Between the drive cover of a gantry machine and the beam above it, part of a cast upright stays in view. This piece closes its outer face against chips. Heights are from the drive cover's top face, widths from the upright's middle.

- The upright's top flange is 216 mm wide, from 117 to 139 mm up. Its outer face has two M5 threads at ±65 mm, 122 mm up.
- Below the flange the casting slopes out to ±220 mm at 8.5 mm under the datum.
- The beam's underside is 156 mm up, and must not be touched.
- The cover's top is 1.52 mm sheet with a cut-out 460 mm wide. The piece is welded into it and comes off with the cover, outward.
- Two bent cheeks, welded along its sloping edges, run inward past the casting.
- It holds up the top of the cover. Cover, cheeks and this piece weigh about 3.4 kg together, shared with the screws at the cover's foot. 200 a year.

The outline follows the casting at a distance, so that the cheeks can slide over it when the cover is drawn off. It is 460 mm wide at the foot, narrows to 226 mm at 125 mm up, and then rises straight. That leaves 5 mm beside the flange and about 9 to 12 mm along the slope, before the cheeks' own thickness.

The top edge stops 1.5 mm below the beam. The foot goes through the cover's cut-out and ends flush with the underside of its sheet, which gives the weld a full edge.

Two 5.5 mm holes at ±65 mm take the screws into the flange, and these hold the top of the whole cover. DC01 sheet of 1.52 mm, the same gauge as the cover, welds to it without burning through one side first. The piece is flat, so laser cutting finishes it apart from welding and paint.

The part in FreeCAD (millimetres):

```python
"""Shroud side: y is up from the drive pinion's axis, 198.5 mm below the cover's top face; z is outward from the flange's outer face."""

import FreeCAD as App
import Part
from FreeCAD import Vector

CLEARANCE = {3: 3.4, 4: 4.5, 5: 5.5, 6: 6.6, 8: 9, 10: 11}


def row(count, pitch):
    return [(k - (count - 1) / 2) * pitch for k in range(count)]


def mirrored(half):
    """A whole outline from its right half."""
    return [*half, *[(-x, y) for x, y in reversed(half)]]


SHEET = 1.52
MODULE = 1.5
PINION_TEETH = 24
PINION_R = MODULE * PINION_TEETH / 2
RACK_BACK = 15.5
REBATE_Z = 475
PINION_HEIGHT = REBATE_Z - RACK_BACK - PINION_R
BEAM_Z = 796
UPRIGHT_FLANGE = 34
SEAT = (130, 216, 17)
UPRIGHT_TOP = BEAM_Z - SEAT[2] - PINION_HEIGHT
SHROUD_SCREWS = [(x, UPRIGHT_TOP - UPRIGHT_FLANGE / 2) for x in row(2, 130)]
COVER_TOP = 640 - PINION_HEIGHT
SHROUD_LINE = [(230, COVER_TOP - SHEET), (113, 324), (113, BEAM_Z - 1.5 - PINION_HEIGHT)]

points = [Vector(x, y, 0) for x, y in mirrored(SHROUD_LINE)]
plate = Part.Face(Part.makePolygon([*points, points[0]])).extrude(Vector(0, 0, SHEET))
holes = [Part.makeCylinder(CLEARANCE[5] / 2, SHEET + 2, Vector(x, y, -1)) for x, y in SHROUD_SCREWS]

result = plate.cut(holes)
Part.show(result)
```
